Design the piece that hooks the removable back of a robot's skirt onto its base. Staff slide the skirt on level from behind; the piece must then hold its hem up and down without a tool. Screws elsewhere stop it from sliding off.

The base is a round steel plate of 268 mm radius, 22 to 28 mm above the floor. The skirt is a 3 mm ABS shell. Its outside radius is 302 mm at 42 mm height, 323 at 60 and 333 at 84, and its hem is at 45 mm. The piece stays on the skirt. It sits 34 degrees behind the robot's side, where the plate's top is free inward to 230 mm radius.

Someone may lift the hem with 100 N at one piece. Nothing may hang lower than 14 mm above the floor. The robot works indoors. Two go into each, so 240 a year.

One face must follow the bell's double curve and another must grip a flat plate. I print the piece in ABS, which bonds well to the ABS shell.

It is 36 mm wide. The upper body rests on the plate from 238 mm radius outward and climbs to 80 mm height against the shell, which gives a bond 35 mm tall above the hem.

Below, a 4 mm lip reaches 12 mm under the plate's rim. The mouth is 6.5 mm high for the 6 mm plate, and 1 mm stays free at its throat, so paint and trimming errors don't jam it. The lip's tip slopes to lead the plate in.

A 100 N lift on the lip's end, 13 mm from the throat, bends it with 1.3 N m: 1.3 / 96 mm³ = 14 MPa, along the printed layers. The back of the mouth is 10 mm thick because it is pulled across the layers, where a print is weaker. The underside is 17.5 mm above the floor.

The part in build123d (millimetres):

```python
"""Skirt jaw."""

import functools
import math
from build123d import *

WALL = 3
BOND = 0.1  # half the glue line
SKIRT = [(28, 280, 280, 280, 2, 2), (42, 302, 302, 302, 2, 2), (60, 323, 323, 323, 2, 2), (84, 333, 333, 333, 2, 2), (105, 324, 323, 325, 2, 2),
         (130, 300, 296, 304, 2, 2), (160, 264, 256, 268, 2, 2), (190, 229, 215, 233, 2, 2.05), (220, 198, 181, 201, 2, 2.1), (250, 176, 155, 176, 2, 2.2),
         (285, 164, 139, 160, 2, 2.3), (320, 164, 132, 155, 2, 2.3), (371, 175, 133, 157, 2, 2.35), (430, 194, 134, 165, 2, 2.4), (490, 212, 133, 175, 2, 2.5),
         (535, 218, 128, 176, 2, 2.5), (580, 209, 118, 165, 2, 2.5), (620, 191, 104, 146, 2, 2.5), (660, 168, 86, 124, 2, 2.5), (700, 153, 78, 114, 2, 2.5),
         (730, 151, 77, 113, 2, 2.5)]
HEM_Z = 45
CHASSIS_R, CHASSIS_T, CHASSIS_Z = 268, 6, 22
FLOOR_Z = CHASSIS_Z + CHASSIS_T
LUG_ANGLE, LUG_R, LUG_W, LUG_BOSS, LUG_H, LUG_TOP_R = 34, 250, 36, 12, (22, 52), 305  # heights above the plate, at the inner end and at the wall
JAW_LIP, JAW_GRIP, JAW_PLAY, JAW_BACK = 4, 12, 0.5, 10
AROUND = [2 * math.pi * (k % 48) / 48 for k in range(49)]


def blend(rows, count):
    """Rows at even steps, on smooth curves through the given ones."""
    steps = [math.dist(a, b) for a, b in zip(rows, rows[1:])]
    rates = [[(v - u) / h for u, v in zip(a, b)] for a, b, h in zip(rows, rows[1:], steps)]
    slopes = [rates[0], *([(p * k + q * h) / (h + k) for p, q in zip(a, b)] for a, b, h, k in zip(rates, rates[1:], steps, steps[1:])), rates[-1]]
    out = []
    for i in range(count):
        s, k = i * sum(steps) / (count - 1), 0
        while k < len(steps) - 1 and s > steps[k]:
            s, k = s - steps[k], k + 1
        t, h = s / steps[k], steps[k]
        out.append([(1 + 2 * t) * (1 - t) ** 2 * a + t * (1 - t) ** 2 * h * p + t * t * (3 - 2 * t) * b + t * t * (t - 1) * h * q
                    for a, b, p, q in zip(rows[k], rows[k + 1], slopes[k], slopes[k + 1])])
    return out


def inside(rings, wall):
    """The flat rings of points that lie a wall's thickness within the given ones."""
    inner = []
    for ring, before, after in zip(rings, [rings[0], *rings], [*rings[1:], rings[-1]]):
        middle, points = (ring[12] + ring[36]) / 2, []
        up = (ring[12] - ring[36]).cross(ring[0] - ring[24])
        for k in range(48):
            along = ring[k + 1] - ring[(k - 1) % 48] if k % 24 != 12 else ring[0] - ring[24]
            normal, across = along.cross(after[k] - before[k]).normalized(), along.cross(up).normalized()
            points.append(ring[k] + across * math.copysign(1, across.dot(middle - ring[k])) * wall / abs(normal.dot(across)))
        inner.append([*points, points[0]])
    return inner


def surface(rings):
    return Face.make_surface_from_array_of_points(rings, tol=0.1, min_deg=3, max_deg=3)


def skin(rings, wall=0):
    """A smooth solid through flat rings of points; with a wall, the room inside it."""
    face = surface(inside(rings, wall))
    return Solid(Shell([face, *(Face(Wire(edge)) for edge in face.edges() if edge.is_closed)]))


def upright_rings(rows, count):
    rings = []
    for z, half, front, back, full_front, full_back in blend(rows, count):
        ring = []
        for t in AROUND:
            depth, n = (back, full_back) if math.cos(t) > 0 else (front, full_front)
            r = (abs(math.cos(t)) ** n + abs(math.sin(t)) ** n) ** (-1 / n)
            ring.append(Vector(half * r * math.sin(t), depth * r * math.cos(t), z))
        rings.append(ring)
    return rings


@functools.cache
def skirt_body(wall=0):
    return skin(upright_rings(SKIRT, 80), wall)


@functools.cache
def lug_body():
    """Stands on the chassis, and reaches up to the bell's wall."""
    inner, (low, high) = LUG_R - LUG_BOSS, (FLOOR_Z + height for height in LUG_H)
    with BuildPart() as lug:
        with BuildSketch(Plane.XZ):
            Polygon((inner, FLOOR_Z), (2 * LUG_R, FLOOR_Z), (2 * LUG_R, high), (LUG_TOP_R, high), (LUG_R + LUG_BOSS, low), (inner, low), align=None)
        extrude(amount=LUG_W / 2, both=True)
        add(skirt_body(WALL + 2 * BOND).rotate(Axis.Z, LUG_ANGLE), mode=Mode.INTERSECT)
    return lug.part


tip, throat, lip = CHASSIS_R - JAW_GRIP, CHASSIS_R + 2 * JAW_PLAY, CHASSIS_Z - JAW_PLAY
with BuildPart() as jaw:
    add(lug_body())
    with BuildSketch(Plane.XZ):
        Polygon((tip, lip - JAW_LIP), (throat + JAW_BACK, lip - JAW_LIP), (throat + JAW_BACK, HEM_Z), (throat, HEM_Z), (throat, lip), (tip + JAW_LIP, lip), (tip, lip - JAW_LIP / 2), align=None)
    extrude(amount=LUG_W / 2, both=True)

result = jaw.part
```
